A small two-wheeled walking toy would fall on its nose without a brush under its front. This piece carries that brush.

Take as zero the lower edge of a window in the toy's front wall, on the outer face; x points forward, z up.
- Wall: 0.6 mm steel, leaning 23° forward toward the top. The window is 2.5 mm wide and 1.4 mm high along the wall. The wall's inner side can be reached at assembly.
- Brush: a bought round knot of bristles, 5.2 mm in diameter, cemented in over 2.2 mm, with 7.6 mm free below. Its centre belongs at x = 3.5 and its tips at z = -10.9.

The toy weighs under 50 g and rocks onto the brush several times a second; now and then it drops off a desk. The piece is in plain sight. 30,000 a year.

With the tips at -10.9 mm and 7.6 mm of free bristle, the underside must lie 3.3 mm below zero. That sets the thickness. A pocket 5.35 mm in diameter and 2.2 mm deep takes the knot with room for cement, and leaves a 1.1 mm roof.

The block is 7.6 mm wide and 7.6 mm long with a bulged nose, which keeps at least 0.75 mm of wall round the pocket. Its sides have 1° of draft.

I mould it in ABS because that cements well, looks clean and can be heat-staked. A stud passes the window of 2.5 x 1.4 mm, fills it when heated, and is staked inside to a head of 3.5 x 2.4 mm. The stud is rectangular, so the holder cannot twist.

The stud is moulded level, and the leaning window lets a level stud through only up to 1.4 cos 23° - 0.6 sin 23° = 1.05 mm high. A stud of 2.5 x 1.05 mm would have no clearance and might not go in, so I mould it 2.4 x 0.95 mm, with 0.1 mm of play each way. It reaches 3.1 mm behind zero: 2.4 x 0.95 x 3.1 = 7.1 mm³, enough for the 2.1 mm³ of the window and the 5.0 mm³ of the head. The program shows the holder staked; with staked = False it gives the holder as moulded.

Two rounded ears, each 1 mm thick, stand on top and are cut to the wall's 23°. In walking, the brush's load is about the toy's weight, 0.5 N, so the stud is sized by its window. A fall from a desk loads it far more and is to be tested.

The model, in FreeCAD:

```python
"""Front brush holder."""

import FreeCAD as App
import Part
from FreeCAD import Vector
from math import atan2, cos, degrees, radians, sin, sqrt, tan

SHEET = 0.6
WALL_LEAN = 23
MOULD_DRAFT = 1
HOLDER_WIDTH, HOLDER_THICK, HOLDER_BULGE, HOLDER_CORNER = 7.6, 3.3, 1.1, 0.4
FRONT_HOLDER = 7.6
FRONT_TUFT_AT = 3.5
EAR_D, EAR_WIDTH, EAR_GAP, EAR_AT = 3.0, 1.0, 0.5, (0.9, 0.8)
STUD_SIZE, STUD_HEAD, STUD_LIP = (2.5, 1.4), 0.6, 0.5  # staked inside the wall
KNOT_D, KNOT_DEPTH, KNOT_PLAY = 5.2, 2.2, 0.15

length = FRONT_HOLDER
tuft_at = FRONT_TUFT_AT
lean = radians(WALL_LEAN)
half = HOLDER_WIDTH / 2
width, height = STUD_SIZE


def holder_outline(z, inset=0.0):
    """Outline with a bulged nose and rounded corners, drawn in by inset."""
    nose_r = (half**2 + HOLDER_BULGE**2) / (2 * HOLDER_BULGE)
    nose_x = length - nose_r
    side = half - HOLDER_CORNER
    front = nose_x + sqrt((nose_r - HOLDER_CORNER) ** 2 - side**2)
    angle = degrees(atan2(side, front - nose_x))
    r = HOLDER_CORNER - inset
    y = half - inset
    up = Vector(0, 0, 1)
    return Part.Wire([
        Part.makeCircle(nose_r - inset, Vector(nose_x, 0, z), up, -angle, angle),
        Part.makeCircle(r, Vector(front, side, z), up, angle, 90),
        Part.makeLine(Vector(front, y, z), Vector(HOLDER_CORNER, y, z)),
        Part.makeCircle(r, Vector(HOLDER_CORNER, side, z), up, 90, 180),
        Part.makeLine(Vector(inset, side, z), Vector(inset, -side, z)),
        Part.makeCircle(r, Vector(HOLDER_CORNER, -side, z), up, 180, 270),
        Part.makeLine(Vector(HOLDER_CORNER, -y, z), Vector(front, -y, z)),
        Part.makeCircle(r, Vector(front, -side, z), up, 270, 360 - angle),
    ])


# ears and the stud's neck share one side profile, with the gap cut between the ears
along_wall = Vector(sin(lean), 0, cos(lean))
through_wall = Vector(-cos(lean), 0, sin(lean)) * SHEET
centre = Vector(EAR_AT[0], 0, EAR_AT[1])
reach = centre.dot(along_wall)
tip = along_wall * (reach + sqrt(reach**2 - centre.dot(centre) + (EAR_D / 2) ** 2))
front = centre + Vector(EAR_D / 2, 0, 0)
middle = centre + (front + tip - centre * 2).normalize() * (EAR_D / 2)
sides = Part.makePolygon([
    tip,
    along_wall * height,
    along_wall * height + through_wall,
    through_wall,
    Vector(0, 0, 0),
    Vector(front.x, 0, 0),
    front,
])
profile = Part.Wire(sides.Edges + [Part.Arc(front, middle, tip).toShape()])
ears = Part.Face(profile).extrude(Vector(0, width, 0))
ears.translate(Vector(0, -width / 2, 0))
gap = Part.makeBox(EAR_D, EAR_GAP, 2 * EAR_D, Vector(0, -EAR_GAP / 2, -EAR_D))
gap.rotate(Vector(0, 0, 0), Vector(0, 1, 0), WALL_LEAN)
ears = ears.cut(gap)

body = Part.makeLoft([
    holder_outline(0),
    holder_outline(-HOLDER_THICK, HOLDER_THICK * tan(radians(MOULD_DRAFT))),
], True, True)
knot = Part.makeCylinder((KNOT_D + KNOT_PLAY) / 2, KNOT_DEPTH, Vector(tuft_at, 0, -HOLDER_THICK))
body = body.cut(knot)

head = (width + 2 * STUD_LIP, height + 2 * STUD_LIP)
stud = Part.makeBox(
    STUD_HEAD, head[0], head[1],
    Vector(-SHEET - STUD_HEAD, -head[0] / 2, (height - head[1]) / 2),
)
stud = stud.makeFillet(STUD_LIP, [e for e in stud.Edges if e.BoundBox.XLength > STUD_HEAD / 2])
stud.rotate(Vector(0, 0, 0), Vector(0, 1, 0), WALL_LEAN)

result = body.multiFuse([ears, stud])
Part.show(result)
```
